We need the piston of a double-acting air cylinder, 600 a year. It drives a rod up and down by 12.6 mm, at up to 8 bar on either face in turn, between -10 and 90 °C.

Heights count from the rod's end face at the lower stop.
- Cylinder: oval, 56 x 40 mm; roof at 16.9.
- Rod: 10.98 mm tenon, 2.4 long, with flats 9.56 apart facing the long walls; M6 thread inside. No air may pass along it.
- Screw: M6 x 14 with a low head, 10 mm across and 4 high (DIN 7984).
- Lower stop: a 3 mm wide ledge round the wall at 0. Inside it the cover lies at -0.8, with a well 28 across down to -6.2.
- Upper stop: a bush flange 19.6 across, at 14.9.
- Seal: oval rubber ring, 1.8 wide, its inner edge 1.7 from the cylinder wall.
- Two magnets, 4 x 3 mm, 2.9 either side of the middle, close to the front wall.

The rim has to be thin to save height, yet carry 1,897 mm² x 0.8 MPa = 1.5 kN up and nearly as much down. I mill it from 7075 plate on both sides and anodise it.

The rim is 3.8 mm thick and 0.25 mm clear of the wall, so only the seal touches. Its groove is 2.2 mm wide between 0.8 mm lands. A 26 mm hub dips into the well and houses the screw's head. The hub's root has a 1.5 mm radius, because the rim bends there on every stroke.

A 21 mm dish takes in the bush's flange. Its floor lies 2.3 mm above the rod's end, so it lands after exactly 12.6 mm. The pilot in that floor is 11 mm with flats 9.6 apart, and centres and clocks the piston. Four small holes clear its corners for the cutter. An O-ring seat under the rod's end closes the screw hole. The magnets sit in 4.1 mm pockets, 15 mm in front of the middle.

The part in FreeCAD (millimetres):

```python
"""Piston. Its own heights count from the rod's end face; ROOF_Z, BUSH_Z and PISTON_Z count from a base 8.2 mm lower."""

import math
import FreeCAD as App
import Part
from FreeCAD import Vector

PISTON_STROKE = 12.6
CLEARANCE = {3: 3.4, 4: 4.5, 5: 5.3, 6: 6.4}
COUNTERBORE = {3: 6, 4: 7.5, 6: 10.5}
GROOVE_DEPTH = 0.75
C_SLOT_X = 2.9
BORE_L = 56
BORE_W = 40
ROOF_Z = 25.1
BUSH_FLANGE_T = 2
BUSH_Z = ROOF_Z - BUSH_FLANGE_T
COVER_T = 6
SPIGOT_H = 2.2
PISTON_Z = COVER_T + SPIGOT_H
PISTON_T, PISTON_PLAY, PISTON_EDGE = 3.8, 0.25, 0.3
PISTON_GROOVE_W, PISTON_GROOVE_DEPTH = 2.2, 1.7
HUB_D, HUB_H, HUB_ROOT_R, HUB_HEAD_DEPTH = 26, 5.9, 1.5, 4
DISH_D, DISH_FLOOR = 21, BUSH_Z - PISTON_STROKE - PISTON_Z  # the dish meets the bush at the end of the stroke
PILOT_D, PILOT_FLATS, PILOT_RELIEF_D, PILOT_RELIEF = 11, 9.6, 2.5, 0.25  # the pilot's floor is level with the rim's underside
PISTON_RING_SEAT = (8.6, GROOVE_DEPTH)
MAGNET_D, MAGNET_H, MAGNET_Y, MAGNET_PLAY = 4, 3, -15, 0.1
TENON_EDGE = 0.2
SIDES = (1, -1)
MAGNETS = [(i * C_SLOT_X, MAGNET_Y) for i in SIDES]


def outline(x, y, end):
    """A face between two flats, at y and -y, with an arc at each end."""
    return Part.Face(Part.Wire([
        Part.Arc(Vector(x, -y, 0), Vector(end, 0, 0), Vector(x, y, 0)).toShape(),
        Part.LineSegment(Vector(x, y, 0), Vector(-x, y, 0)).toShape(),
        Part.Arc(Vector(-x, y, 0), Vector(-end, 0, 0), Vector(-x, -y, 0)).toShape(),
        Part.LineSegment(Vector(-x, -y, 0), Vector(x, -y, 0)).toShape(),
    ]))


def oval(inset=0):
    """The cylinder's outline, so much further in."""
    return outline((BORE_L - BORE_W) / 2, BORE_W / 2 - inset, BORE_L / 2 - inset)


def pilot_reliefs():
    """Four holes clear the corners of the rod's pilot, between its round and its flats."""
    corner = Vector(math.sqrt(PILOT_D ** 2 - PILOT_FLATS ** 2) / 2, PILOT_FLATS / 2, 0)
    inward = Vector(corner).normalize() + Vector(0, 1, 0)
    centre = corner - inward.normalize() * (PILOT_RELIEF_D / 2 - PILOT_RELIEF)
    return [(i * centre.x, j * centre.y) for i in SIDES for j in SIDES]


def bore(d, depth, z, x=0, y=0):
    """A flat-bottomed hole, down from z."""
    return Part.makeCylinder(d / 2, depth, Vector(x, y, z - depth))


piston = oval(PISTON_PLAY).extrude(Vector(0, 0, PISTON_T))
piston = piston.makeChamfer(PISTON_EDGE, [e for e in piston.Edges if e.BoundBox.ZLength < 0.01])

land = (PISTON_T - PISTON_GROOVE_W) / 2
groove = oval().extrude(Vector(0, 0, PISTON_GROOVE_W))
groove = groove.cut(oval(PISTON_GROOVE_DEPTH).extrude(Vector(0, 0, PISTON_GROOVE_W)))
piston = piston.cut(groove.translated(Vector(0, 0, land)))

hub = Part.makeCylinder(HUB_D / 2, HUB_H, Vector(0, 0, -HUB_H))
piston = piston.fuse(hub).removeSplitter()
# the hub's root is the only edge centred on the origin
piston = piston.makeFillet(HUB_ROOT_R, [e for e in piston.Edges if e.CenterOfMass.Length < 0.01])

piston = piston.cut(bore(DISH_D, PISTON_T - DISH_FLOOR, PISTON_T))
pilot = outline(math.sqrt(PILOT_D ** 2 - PILOT_FLATS ** 2) / 2, PILOT_FLATS / 2, PILOT_D / 2)
piston = piston.cut(pilot.extrude(Vector(0, 0, DISH_FLOOR)))
rim = [e for e in piston.Edges
       if e.BoundBox.ZLength < 0.01
       and abs(e.CenterOfMass.z - DISH_FLOOR) < 0.01
       and e.BoundBox.XLength < PILOT_D]
piston = piston.makeChamfer(TENON_EDGE, rim)

for x, y in pilot_reliefs():
    piston = piston.cut(bore(PILOT_RELIEF_D, DISH_FLOOR, DISH_FLOOR, x, y))
piston = piston.cut(bore(*PISTON_RING_SEAT, 0))
piston = piston.cut(bore(CLEARANCE[6], HUB_H, 0))
piston = piston.cut(bore(COUNTERBORE[6], HUB_HEAD_DEPTH, HUB_HEAD_DEPTH - HUB_H))
for x, y in MAGNETS:
    piston = piston.cut(bore(MAGNET_D + MAGNET_PLAY, MAGNET_H + MAGNET_PLAY, PISTON_T, x, y))

result = piston.removeSplitter()
Part.show(result)
```
